Three surge modules share a neutral return, and this conductor takes it to the neutral wire's terminal, with pulses of up to 40 kA (8/20 µs) and no load current. From the base's middle and the housing floor, its sockets, 8.4 mm wide in y, are welded on at x 17.8, y -27, -9 and 9, and a fourth at x -17.8, y 27, all on faces 2 mm above the floor. An M6 screw stands on it at x -34.6, y 27, where a cage 8.8 mm wide inside clamps the wire to its underside at z 13.2. It can cross the base only between y 15.7 and 19.3 and below z 9.9, where a slide moves. Yearly need: 50,000.

Any joint on the way would have to carry the full surge, so the bar is a single piece of 2 mm ETP copper.

The passage is 3.6 mm wide, too narrow for a flat strip of useful section. The bar therefore turns up on edge and crosses as a bridge 2 mm thick and 6 mm high, from z 3.6 to 9.6, which leaves 0.3 mm under the slide. Its 12 mm² is the narrowest section and warms by about 1 K at 40 kA (22,000 A²s).

Four bends make the shape: one up into the bridge, one round the corner at x -24.4, and two that lead from the upright leg to the fourth socket and to the terminal. All have an inner radius of 1.6 mm. Under the sockets and in the terminal the bar is 7 mm wide, which fits the cage.

The blank is stamped, nested on the slant to save copper, then bent. Tin follows after the sockets are welded on.

CAD program (CadQuery, mm):

```python
"""Neutral bar. One piece from the three return sockets, over the bridge, to the fourth socket and the neutral terminal.

Here z 0 lies 8 mm below the housing floor.
"""

import cadquery as cq

PITCH = 18
SLOTS = [(k - 1.5) * PITCH for k in range(4)]  # L1, L2, L3, N
GAPS = [y + PITCH / 2 for y in SLOTS[:3]]
SOCKET_X = 17.8
TERMINAL_X = 34.6
FLOOR_Z = 8
STRIP_T, STRIP_W, STRIP_R, JAW_Z, LEG_X, FOOT_X = 2, 7, 1.6, 21.2, 23.4, 12.8
BRIDGE_Y, BRIDGE_H = GAPS[2] + 0.2, 6  # 12 mm2, with 5.5 of air to the nearest cover screw
LEAF_W = 8.4
CAGE_X = (-6, 5)
SOCKET_Z = FLOOR_Z + STRIP_T
BRIDGE_Z = SOCKET_Z + STRIP_R


def bend(strip, inside, outside):
    """Round the two edges of a fold, each given by its midpoint."""
    return (
        strip.edges(cq.selectors.NearestToPointSelector(inside))
        .fillet(STRIP_R)
        .edges(cq.selectors.NearestToPointSelector(outside))
        .fillet(STRIP_R + STRIP_T)
    )


near, far = BRIDGE_Y - STRIP_T / 2, BRIDGE_Y + STRIP_T / 2
leg_in, leg_out = -LEG_X, -LEG_X - STRIP_T
bridge_top, bridge_mid = BRIDGE_Z + BRIDGE_H, BRIDGE_Z + BRIDGE_H / 2
leaf_end = SLOTS[0] - LEAF_W / 2
terminal_end = -TERMINAL_X - CAGE_X[1]

# Strip under the three return sockets, turned up at the bridge
sockets = (
    cq.Workplane("YZ", origin=(SOCKET_X, 0, 0))
    .polyline([
        (leaf_end, FLOOR_Z), (far, FLOOR_Z), (far, bridge_top),
        (near, bridge_top), (near, SOCKET_Z), (leaf_end, SOCKET_Z),
    ])
    .close()
    .extrude(STRIP_W / 2, both=True)
)
sockets = bend(sockets, (SOCKET_X, near, SOCKET_Z), (SOCKET_X, far, FLOOR_Z))

# Bridge on edge, turned towards the fourth socket
bridge = (
    cq.Workplane("XY", origin=(0, 0, BRIDGE_Z))
    .polyline([
        (SOCKET_X, near), (leg_out, near), (leg_out, SLOTS[3]),
        (leg_in, SLOTS[3]), (leg_in, far), (SOCKET_X, far),
    ])
    .close()
    .extrude(BRIDGE_H)
)
bridge = bend(bridge, (leg_in, far, bridge_mid), (leg_out, near, bridge_mid))

# Fourth socket, leg and neutral terminal
terminal = (
    cq.Workplane("XZ", origin=(0, SLOTS[3], 0))
    .polyline([
        (-FOOT_X, FLOOR_Z), (leg_out, FLOOR_Z), (leg_out, JAW_Z), (terminal_end, JAW_Z),
        (terminal_end, JAW_Z + STRIP_T), (leg_in, JAW_Z + STRIP_T), (leg_in, SOCKET_Z), (-FOOT_X, SOCKET_Z),
    ])
    .close()
    .extrude(STRIP_W / 2, both=True)
)
terminal = bend(terminal, (leg_in, SLOTS[3], SOCKET_Z), (leg_out, SLOTS[3], FLOOR_Z))
terminal = bend(terminal, (leg_out, SLOTS[3], JAW_Z), (leg_in, SLOTS[3], JAW_Z + STRIP_T))

result = sockets.union(bridge).union(terminal)
```
